Design the front wall of a slide-in battery case. It carries the pull handle and the pivot of the locking lever. Coordinates in mm: x from centre (right as seen from behind), y forward from the case's rear, z up from the underside.

The panel's outer face is y 630. It fits inside these faces: floor z 1, right wall x 53.5 (above z 142 the cover's edge lines it, to x 52.5), cover top z 154, cover left x −53.5; below z 32 the tray's left wall, x −52.5, steps in to x −45 under z 16 and ends at y 628. Rivets, 3.2, at y 620: top x ±32.5; right z 42, 130; left z 25, 42, 130.

Handle bracket: four 3.2 rivets on 58 × 34 about x 0, z 118; pull 250 N. Lever pivot: vertical 5 mm shank at x −37, y 646.2, washer seated at z 5; 355 N rearward, 2.6 above that seat. Nut for the lever's screw: 5.4 hole at x 31, z 26. The battery row's end spacer presses on the panel's inner face, 220 N forward. Dry indoor use; 20,000 a year.

The pivot's load decides the thickness. It acts 3.6 mm above the middle of a 2 mm ear that is 24 mm wide, of which the pivot hole leaves 18.9 mm: 355 × 3.6 / 12.6 mm³ = 101 MPa there, plus 9 MPa of direct thrust. In 1 mm sheet the same ear would see about 370 MPa, beyond the yield of ordinary galvanised steel, near 220 MPa. So the panel is 2 mm galvanised steel.

The ear is folded out of the panel itself, which saves a bracket and a joint. It starts at x −45, right beside the tray's stepped wall, so the thrust goes almost straight into that wall's end.

Flanges 16 mm deep meet both tray walls and the cover's top and side. The left one is split at the tray's upstand, because the lower part must sit 1 mm further in.

A progressive die pierces, notches and folds it at this volume, and tumbling takes off the burrs. All bends share a 2 mm inside radius.

The model, in FreeCAD:

```python
"""Front panel."""

from math import radians, sin
import FreeCAD as App
import Part
from FreeCAD import Vector

WIDTH = 109
HEIGHT = 155
SHEET = 1
LENGTH, FLANGE = 630, 13
PLATE, PANEL_FLANGE = 2, 16  # thickness of the panel, and depth of its flanges
RIGHT, LEFT = WIDTH / 2, -WIDTH / 2
STEP_X = -45
STEP_Z = 16
RELIEF = 2
UPSTAND_Z, FOOT_Z = 32, 25  # the tray's left wall ends behind the cover, and both ends of the case are riveted to it
RIVET_HOLE = 3.4
TOP_RIVET_X = (-32.5, 32.5)
PANEL_RIVET_Y = LENGTH - 10
PANEL_RIVET_Z = (42, 130)
CLINCH_HOLE = 5.4
BAIL_Z = 118
KEEPER_RIVETS = (58, 34)
NOSE_L = 13
NOSE_R = 4
HUB_R = 7.5
LEVER_OPEN = 70
LEVER_X, LEVER_OUT, EAR_W, EAR_Z = -37, NOSE_L * sin(radians(LEVER_OPEN)) + NOSE_R, 24, 5
PIVOT_SHANK = 5
THUMB_X = 31
THUMB_Z = 26

X, Y, Z = Vector(1, 0, 0), Vector(0, 1, 0), Vector(0, 0, 1)


def folded(corners, along, t):
    """Sheet with one square bend, whose middle line runs through three corners, extruded by the vector along; inside radius t."""
    first, corner, last = [Vector(*point) for point in corners]
    into, out = (corner - first).normalize(), (last - corner).normalize()
    outer = corner + (into - out) * (t / 2)
    inner = corner - (into - out) * (t / 2)
    centre = inner - (into - out) * t
    outward = (into - out).normalize()
    p = [
        first - out * (t / 2), outer - into * (2 * t), outer + out * (2 * t), last + into * (t / 2),
        last - into * (t / 2), inner + out * t, inner - into * t, first + out * (t / 2),
    ]
    outline = Part.Wire([
        Part.LineSegment(p[0], p[1]).toShape(),
        Part.Arc(p[1], centre + outward * (2 * t), p[2]).toShape(),
        Part.LineSegment(p[2], p[3]).toShape(),
        Part.LineSegment(p[3], p[4]).toShape(),
        Part.LineSegment(p[4], p[5]).toShape(),
        Part.Arc(p[5], centre + outward * t, p[6]).toShape(),
        Part.LineSegment(p[6], p[7]).toShape(),
        Part.LineSegment(p[7], p[0]).toShape(),
    ])
    return Part.Face(outline).extrude(along)


half, bend = PLATE / 2, 2 * PLATE
side, top, y = RIGHT - SHEET, HEIGHT - SHEET, LENGTH - half
edge, ear_x, step_z, ear_z, slit_z = side - bend, STEP_X + EAR_W, STEP_Z + 2 * SHEET, EAR_Z + PLATE, UPSTAND_Z + SHEET

keeper_x, keeper_z = KEEPER_RIVETS[0] / 2, KEEPER_RIVETS[1] / 2
outline = [
    (ear_x + RELIEF, SHEET), (edge, SHEET), (edge, top - bend), (-edge, top - bend), (-edge, slit_z), (SHEET - edge, slit_z),
    (SHEET - edge, step_z), (STEP_X, step_z), (STEP_X, ear_z), (ear_x + RELIEF, ear_z),
]
panel = Part.Face(Part.makePolygon([Vector(x, LENGTH, z) for x, z in outline + outline[:1]])).extrude(Y * -PLATE)
holes = [
    Part.makeCylinder(RIVET_HOLE / 2, 2 * PLATE, Vector(x, LENGTH + half, BAIL_Z + z), -Y)
    for x in (-keeper_x, keeper_x) for z in (-keeper_z, keeper_z)
]
holes.append(Part.makeCylinder(CLINCH_HOLE / 2, 2 * PLATE, Vector(THUMB_X, LENGTH + half, THUMB_Z), -Y))
panel = panel.cut(holes)

# flanges for both walls of the tray, and for the cover's side and top
flanges = []
for x, low, high in (
    (side - half, SHEET + RELIEF, top - FLANGE),
    (SHEET + half - side, step_z, slit_z - RELIEF),
    (half - side, slit_z, top - FLANGE),
):
    flanges.append(folded([(0.8 * x, y, low), (x, y, low), (x, LENGTH - PANEL_FLANGE, low)], Z * (high - low), PLATE))
flanges.append(folded(
    [(-edge, y, top - FLANGE), (-edge, y, top - half), (-edge, LENGTH - PANEL_FLANGE, top - half)], X * (2 * edge), PLATE
))
panel = panel.fuse(flanges)

top_rivets = [
    Part.makeCylinder(RIVET_HOLE / 2, 2 * PLATE, Vector(x, PANEL_RIVET_Y, HEIGHT), -Z) for x in TOP_RIVET_X
]
side_rivets = [
    Part.makeCylinder(RIVET_HOLE / 2, WIDTH, Vector(LEFT, PANEL_RIVET_Y, z), X) for z in PANEL_RIVET_Z
]
# in the tray's left wall, under the cover
foot_rivet = Part.makeCylinder(RIVET_HOLE / 2, 2 * PLATE, Vector(LEFT + SHEET, PANEL_RIVET_Y, FOOT_Z), X)
panel = panel.cut(top_rivets + side_rivets + [foot_rivet])

# ear for the locking lever
ear_end = LENGTH + LEVER_OUT + HUB_R
ear = folded(
    [(STEP_X, y, step_z), (STEP_X, y, EAR_Z - half), (STEP_X, ear_end, EAR_Z - half)], X * EAR_W, PLATE
)
ear_corners = [
    e for e in ear.Edges
    if e.CenterOfMass.y > ear_end - 0.01 and abs(e.tangentAt(e.FirstParameter).z) > 0.99
]
ear = ear.makeFillet(5, ear_corners)
pivot = Part.makeCylinder((PIVOT_SHANK + 0.1) / 2, 2 * PLATE, Vector(LEVER_X, LENGTH + LEVER_OUT, EAR_Z), -Z)

result = panel.fuse(ear).cut(pivot).removeSplitter()
Part.show(result)
```
